- Stiffens the upright steel plate that guides a gantry's ram, along the edge where the lift drive sits.
- Datum: the plate's front face, on the ram's centre line. The plate is 180 wide and 25 thick, from z −200 to 220, with a block seat 96 wide and 5 deep. On this part's edge an ear of the plate, 35 wide, runs on up to z 320, behind the drive's bracket. A matching stiffener runs along its other edge.
- Guide blocks reach 47 from the centre line.
- The ram's side passes at 50, and its back is 23 in front of the plate. A rack on that side begins 65 in front.
- The drive's 12 mm bracket stands on this part's top end, at z 220, with its outer face 90 from the centre line.
- The drive pushes up or down with 3 kN at the rack's pitch line, 87 in front of the plate.
- It never has to come off the plate; 24 a year.

The plate alone is weak against the drive's 0.26 kN m, because it bends across its thin direction. Depth in front of it is what helps. A bar 40 deep and 35 wide along each edge raises the second moment of area from about 0.18 to 2.4 million mm⁴, some 13 times.

The ram sets the limits. A width of 35, flush with the plate's edge, leaves 5 mm to the ram's side. A depth of 40 passes the ram's back by 17 mm and stops 25 mm short of the rack.

At the plate's full height below the ear, 420 mm, the top end also gives the bracket something solid to stand on.

The part is S235 flat bar with one saw cut at each end, then welded to the plate. Nothing locates on it, so it needs no machining. The edges of its ends are broken by 0.4 mm.

The model, in FreeCAD:

```python
"""Drive cheek. Y is the brief's z, and Z runs forward from the plate's front face; x = 0 is the bar's middle, 72.5 from the ram's centre line."""

import FreeCAD as App
import Part
from FreeCAD import Vector

EDGE_BREAK = 0.4  # on the open cut edges of the pieces that are not tumbled
ZPLATE_LOW = -200
ZPLATE_HIGH = 220
ZPLATE_H = ZPLATE_HIGH - ZPLATE_LOW
CHEEK_W, CHEEK_D = 35, 40


def outer_edges(part, axis=Vector(0, 0, 1)):
    """The outline of both faces of a flat plate, or of both ends of a tube or bar."""
    faces = sorted(part.Faces, key=lambda f: f.CenterOfMass.dot(axis))
    return faces[0].OuterWire.Edges + faces[-1].OuterWire.Edges


p = Part.makeBox(CHEEK_W, ZPLATE_H, CHEEK_D, Vector(-CHEEK_W / 2, ZPLATE_LOW, 0))
p = p.makeChamfer(EDGE_BREAK, outer_edges(p, Vector(0, 1, 0)))

result = p
Part.show(result)
```
